Design the flap that keeps rain and dirt off a robotic mower's keypad. The hinge axis runs across the machine; take it as zero.

The body's surface passes under the axis, 4.1 mm away measured square to it, and falls rearward at 17.7°. From 24 to 52 mm behind the axis it bends over a 70 mm radius, then it falls at 44.4°. From 4 mm ahead of the axis it bends over a 190 mm radius, to its crown 61 mm ahead. The keypad's recess opens in this surface from 7 to 58 mm behind the axis and 63 mm to either side of the middle. Its drain, 24 mm wide, runs on to 66 mm behind the axis and must stay open. The body has two hinge ears with inner faces 42.3 mm from the middle, 4.4 mm thick, with 3.3 mm holes for 3 mm grooved pins. The mower's stop button, 56 mm long and 96 mm wide, begins 63 mm ahead of the axis, in the middle. Its rear edge stands 10 mm above the axis, and a hand must reach it with the flap open too.

Crews open it by hand, with gloves on, and it must then lie back on the body ahead of the hinge. It lives in sun and rain and gets knocked in transport. We make 4,000 mowers a year, with one flap each.

A thin flap that gets knocked while standing open needs a tough plastic, so it is moulded in black, UV-stabilised polypropylene copolymer, 3 mm thick. Polycarbonate is tough too, but the hinge pins and the sun rule it out, as shown below.

The plate copies the body's curve, so it lies flat on it all round the recess. It reaches 63 mm behind the axis and 68 mm to each side, which laps over the recess on every edge and leaves the drain's mouth open. The left rear corner is rounded to 10 mm; the right one runs out into a finger tab.

Two knuckles, 8 mm wide and 7.4 mm across, stand just inside the ears with 0.3 mm of play. Their underside clears the body by 0.3 mm. Because the axis lies above the surface, the plate can swing past 180° and lie back. Its end then hangs over the first 7 mm of the stop button, 7 mm clear of it, and leaves the other 49 mm free.

The knuckles' bores are 2.98 mm, so the grooved pins grip in the lid and turn in the ears' larger holes. Two side pins in the mould form these bores; the rest leaves the mould straight.

Polycarbonate is the wrong plastic for that grip. The pins' ridges stand 3.2 mm across, 0.22 mm or 7% over the bore, and polycarbonate crazes under a lasting stretch of about 0.5%. Even if the ridges bite in and take up most of it, knuckles made of it are likely to split. Plain grades also turn brittle in the sun. Polypropylene copolymer yields round the ridges instead, and its carbon black and stabiliser guard it from the sun.

A plain plate can't be opened reliably with gloves on: it lies flat on the body, and the only gap under its edge is the drain's mouth, 3.4 mm high. So the right rear corner has a finger tab, from 50 mm off the middle to the flap's side, that runs level for 20 mm behind the rear edge. The body falls away 19 mm under the tab's tip, which leaves room for a gloved finger; a tab 15 mm long would leave only 14 mm. With the flap open the tab lies beside the first 27 mm of the stop button, 2 mm off its side, not over it.

CAD program (FreeCAD, mm):

```python
"""Lid, closed: x forward, y left, z up. The hinge axis, the brief's zero, lies at x = -52, z = 273."""

import math
import FreeCAD as App
import Part
from FreeCAD import Vector

WALL = 3
SIDES = (-1, 1)  # right, left
COVER_SIDE = [(-145, 180), (-145, 204), (-92, 256, 70), (-4, 284, 190), (110, 264), (110, 180)]
HINGE_X = -52
HINGE_Z = 273
KNUCKLE_D = 7.4
KNUCKLE_Y = 42
KNUCKLE_W = 8
LID_REAR = -115
LID_Y = 68
TAB_Y = 50  # the finger tab runs from here to the right side
TAB_L = 20
TAB_Z = 233  # its underside, level with the plate's rear edge
KNUCKLE_BORE = 2.98


def outline(corners, grow=0):
    """The face inside corners (x, y, radius), with every side moved out by grow."""
    if sum(a[0] * b[1] - a[1] * b[0] for a, b in zip(corners, corners[1:] + corners[:1])) < 0:
        corners = corners[::-1]
    points, turns = [Vector(c[0], c[1], 0) for c in corners], []
    for k, corner in enumerate(corners):
        u = (points[k] - points[k - 1]).normalize()
        v = (points[(k + 1) % len(points)] - points[k]).normalize()
        half = math.atan2(u.cross(v).z, u.dot(v)) / 2
        at = points[k] + Vector(u.y + v.y, -u.x - v.x, 0) * (grow / (1 + u.dot(v)))
        radius = max(corner[2] + (grow if half > 0 else -grow), 0.5) if corner[2:] and corner[2] else 0
        if radius:
            reach = radius * math.tan(abs(half))
            middle = at + (v - u).normalize() * (radius * (1 / math.cos(half) - 1))
            turns.append((at - u * reach, middle, at + v * reach))
        else:
            turns.append((at,))
    edges = []
    for k, turn in enumerate(turns):
        edges.append(Part.LineSegment(turns[k - 1][-1], turn[0]).toShape())
        if turn[1:]:
            edges.append(Part.Arc(*turn).toShape())
    return Part.Face(Part.Wire(edges))


def prism(corners, z0, z1, draft):
    """The outline at z0, extruded to z1; it narrows by draft degrees on the way."""
    bottom = outline(corners).OuterWire
    top = outline(corners, -(z1 - z0) * math.tan(math.radians(draft))).OuterWire
    bottom.translate(Vector(0, 0, z0))
    top.translate(Vector(0, 0, z1))
    return Part.makeLoft([bottom, top], True, True)


def across(corners, y0=-300, y1=300, grow=0):
    """A side view (x, z, radius) extruded from y0 to y1."""
    face = outline(corners, grow)
    face.Placement = App.Placement(Vector(0, y1, 0), App.Rotation(Vector(1, 0, 0), 90))
    return face.extrude(Vector(0, y0 - y1, 0))


r = KNUCKLE_D / 2
tab_end = LID_REAR - TAB_L
tab_side = [(tab_end - 5, TAB_Z - 5), (LID_REAR + 5, TAB_Z - 5), (LID_REAR + 5, TAB_Z + WALL), (tab_end - 5, TAB_Z + WALL)]
plan = [(HINGE_X - r - 1, -LID_Y, 4), (tab_end, -LID_Y, 5), (tab_end, -TAB_Y, 5), (LID_REAR, -TAB_Y, 2), (LID_REAR, LID_Y, 10), (HINGE_X - r - 1, LID_Y, 4)]

lid = across(COVER_SIDE, grow=WALL).fuse(across(tab_side)).cut(across(COVER_SIDE))
lid = lid.common(prism(plan, TAB_Z, 290, 0.6)).removeSplitter()  # also cuts the tab's underside level

knuckle = across([(-7, -r - 0.6), (0, -r), (r, -r, r - 0.1), (r, r, r - 0.1), (-2.6, r, r), (-7, -r + 0.4)], -KNUCKLE_W / 2, KNUCKLE_W / 2)
knuckles = [knuckle.translated(Vector(HINGE_X, side * (KNUCKLE_Y - KNUCKLE_W / 2), HINGE_Z)) for side in SIDES]
lid = lid.multiFuse(knuckles).removeSplitter()

for side in SIDES:
    start = Vector(HINGE_X, side * (KNUCKLE_Y - KNUCKLE_W), HINGE_Z)
    lid = lid.cut(Part.makeCylinder(KNUCKLE_BORE / 2, KNUCKLE_W + 1, start, Vector(0, side, 0)))  # ISO 8746 grooved pin; the polypropylene yields round its ridges

result = lid
Part.show(result)
```
